The free end of a ball screw, turning at up to 3,000 rpm, needs steadying inside the hollow rod that it moves. The screw ends in a 10 mm journal; from its shoulder, a circlip groove begins 8.05 mm along, and the circlip reaches 6.3 mm from the axis on the two sides away from its lugs. The rod's steel bore is 20 mm H8, closed at the far end, and slides over the guide by 210 mm at up to 250 mm/s, so air must get past. There is a trace of grease, and hardly any load beyond the screw's own whirl. Sixty are needed a year, six to a machine.

Plastic against steel is right here: the guide slides and may turn in the bore with little grease, and must not score it. Acetal does that, and turns cleanly from rod; sixty a year would not pay for a mould.

The ring is 8 mm long, to fit between shoulder and circlip. Its bore is 10.1 mm, an easy slip fit. Outside it measures 19.7 mm, so it has 0.3 mm of play: enough not to bind, and little enough to limit the screw's whirl.

That gap alone passes 9 mm² of air. With the rod at 250 mm/s, air then flows at 0.25 × 314 / 9.4 = 8 m/s, which causes no noticeable pressure. Two 2 mm vents add little, because the screw's 16 mm shoulder covers most of each. The vents stand 7.4 mm from the axis, clear of the circlip when its lugs are set between them, and about 1 mm of wall or more remains on both sides. A small chamfer leads the guide into the rod.

The part in CadQuery (millimetres):

```python
"""Tip guide."""

import cadquery as cq

LEAD_IN = 0.5  # chamfer of the outer edge, at the end that enters the rod
SCREW_TIP_D = 10
GUIDE_D, GUIDE_BORE, GUIDE_L, GUIDE_VENT_D, GUIDE_VENT_AT = 19.7, SCREW_TIP_D + 0.1, 8, 2, 7.4

GUIDE_VENTS = [(-GUIDE_VENT_AT, 0), (GUIDE_VENT_AT, 0)]

guide = (
    cq.Workplane("XY")
    .circle(GUIDE_D / 2)
    .extrude(GUIDE_L)
    .faces(">Z")
    .edges()
    .chamfer(LEAD_IN)
    .faces(">Z")
    .workplane()
    .hole(GUIDE_BORE)
    .pushPoints(GUIDE_VENTS)
    .hole(GUIDE_VENT_D)
)

result = guide
```
